The lid of a delivery robot turns on a pivot hidden under the fixed roof behind it. An arm joins lid and pivot, one on each side.

Datum: the pivot's axis; "ahead" is toward the lid.
- Pivot: a screw with a 6 mm shoulder. The arm turns on it.
- Lid shut: the underside of its frame lies 6 mm up. Two M5 screws come down through it, 43 and 59 mm ahead.
- The roof's edge ends 26 mm ahead, 12 to 15 mm up. A rubber strip under it reaches 32 mm ahead and hangs to 10.5 mm up.
- The lid opens by 80°. The arm must touch neither roof nor strip.
- A sheet 18 to 21 mm below the pivot has a slot 13 mm wide, from 52 ahead to 12 behind. On the actuator's side it widens to 40 mm, from 52 to 28 ahead, to let the actuator's eye and screw through.
- An actuator of 300 N drives one of the arms by a 6 mm screw. It stands 28 ahead and 200 below; shut, its eyes are 167 mm apart, and it extends by 57 mm at most.
- Damp, unlubricated. 400 a year.

The roof's edge lies between pivot and lid, so a straight arm would strike it. The arm has to go down and round, as a gooseneck.

I draw its main part as an arc centred on the pivot, 44 mm in radius and 16 wide. Turning about its own centre, it stays in its own path. Its inner edge at 36 mm passes the strip's farthest corner, 34.2 mm from the pivot, by about 2 mm. A spoke 15 mm wide joins pivot and arc, almost straight down when the lid is shut. At 80° it lies level, and its upper edge at 7.5 mm stays 3 mm under the strip.

The actuator's hole sits on the arc, 29 mm ahead and 33 below the pivot. Its lever grows from 30 mm with the lid shut to the full 44 mm about halfway up. That gives 300 N x 0.044 m = 13.2 Nm at most, about 33 MPa at that hole.

The arm is laser cut from 10 mm 6061 plate, thick enough for two M5 threads in its top edge. The pivot hole is reamed to 8 mm for a polymer bush.

CAD program (FreeCAD, mm):

```python
"""Hinge arm. A gooseneck that lifts the lid clear of the roof, drawn flat with the lid shut: the pivot lies at x = 306, y = 700; ahead is toward lower x, and up is +y."""

import math
import FreeCAD as App
import Part
from FreeCAD import Vector

HEIGHT = 715
WALL = 3
LID_FRAME_T = 4
LID_FRAME_Y = (-143, 270)
LID_TAPE = (12, 2)
LID_FRAME_Z = HEIGHT - WALL - LID_TAPE[1] - LID_FRAME_T
HINGE = Vector(306, 700, 0)
HINGE_T = 10
GOOSENECK = 44
GOOSENECK_W = 16
GOOSENECK_TURN = (185, 260)
HINGE_HEAD = (240, 695)
HINGE_SCREWS = (247, 263)
CRANK_TURN = 228
SHOULDER = 6
HINGE_BUSH = 8


def sin(a):
    return math.sin(math.radians(a))


def cos(a):
    return math.cos(math.radians(a))


def tan(a):
    return math.tan(math.radians(a))


PITCH = {3: 0.5, 4: 0.7, 5: 0.8, 6: 1, 8: 1.25, 10: 1.5}
DRILL_POINT = 140


def tap_depths(d, grip):
    """How deep the thread and its drill go for a screw that grips so far."""
    return grip + 2 * PITCH[d], grip + 4 * PITCH[d]


def tapped(d, grip, point, way):
    """A blind tapped hole from the point, drilled the given way."""
    (full, deep), core = tap_depths(d, grip), (d - PITCH[d]) / 2
    thread = Part.makeCylinder(d / 2, full, point, way)
    drill = Part.makeCylinder(core, deep, point, way)
    tip = Part.makeCone(core, 0, core / tan(DRILL_POINT / 2), point + way * deep, way)
    return thread.multiFuse([drill, tip]).removeSplitter()


def polar(turn, r):
    return Vector(cos(turn), sin(turn), 0) * r


def on_gooseneck(turn, aside=0):
    return HINGE + polar(turn, GOOSENECK + aside)


def plate(edges):
    """A plate of the hinge's thickness from the edges of its outline."""
    return Part.Face(Part.Wire(edges)).extrude(Vector(0, 0, HINGE_T))


CRANK_PIN, HINGE_GRIP = on_gooseneck(CRANK_TURN), 8

# The curved neck, round at both ends
start, end = GOOSENECK_TURN
middle = (start + end) / 2
r = GOOSENECK_W / 2
neck = plate([
    Part.Arc(on_gooseneck(start, r), on_gooseneck(middle, r), on_gooseneck(end, r)).toShape(),
    Part.Arc(on_gooseneck(end, r), on_gooseneck(end) + polar(end + 90, r), on_gooseneck(end, -r)).toShape(),
    Part.Arc(on_gooseneck(end, -r), on_gooseneck(middle, -r), on_gooseneck(start, -r)).toShape(),
    Part.Arc(on_gooseneck(start, -r), on_gooseneck(start) + polar(start - 90, r), on_gooseneck(start, r)).toShape(),
])

# The straight leg, round at the pivot; its square end lies within the neck
r = (GOOSENECK_W - 1) / 2
side = polar(end + 90, r)
leg = plate([
    Part.Arc(HINGE + side, HINGE - polar(end, r), HINGE - side).toShape(),
    Part.LineSegment(HINGE - side, on_gooseneck(end) - side).toShape(),
    Part.LineSegment(on_gooseneck(end) - side, on_gooseneck(end) + side).toShape(),
    Part.LineSegment(on_gooseneck(end) + side, HINGE + side).toShape(),
])

# The head under the lid frame
corners = [
    Vector(HINGE_HEAD[0], LID_FRAME_Z, 0),
    Vector(HINGE_HEAD[0], HINGE_HEAD[1], 0),
    on_gooseneck(205),
    Vector(LID_FRAME_Y[1], HINGE.y - 3, 0),
    Vector(LID_FRAME_Y[1], LID_FRAME_Z, 0),
]
head = plate(Part.makePolygon(corners + corners[:1]).Edges)

arm = neck.multiFuse([leg, head]).removeSplitter()
arm = arm.cut(Part.makeCylinder(HINGE_BUSH / 2, HINGE_T, HINGE))
arm = arm.cut(Part.makeCylinder(SHOULDER / 2, HINGE_T, CRANK_PIN))
for y in HINGE_SCREWS:
    arm = arm.cut(tapped(5, HINGE_GRIP, Vector(y, LID_FRAME_Z, HINGE_T / 2), Vector(0, -1, 0)))

result = arm.removeSplitter()
Part.show(result)
```
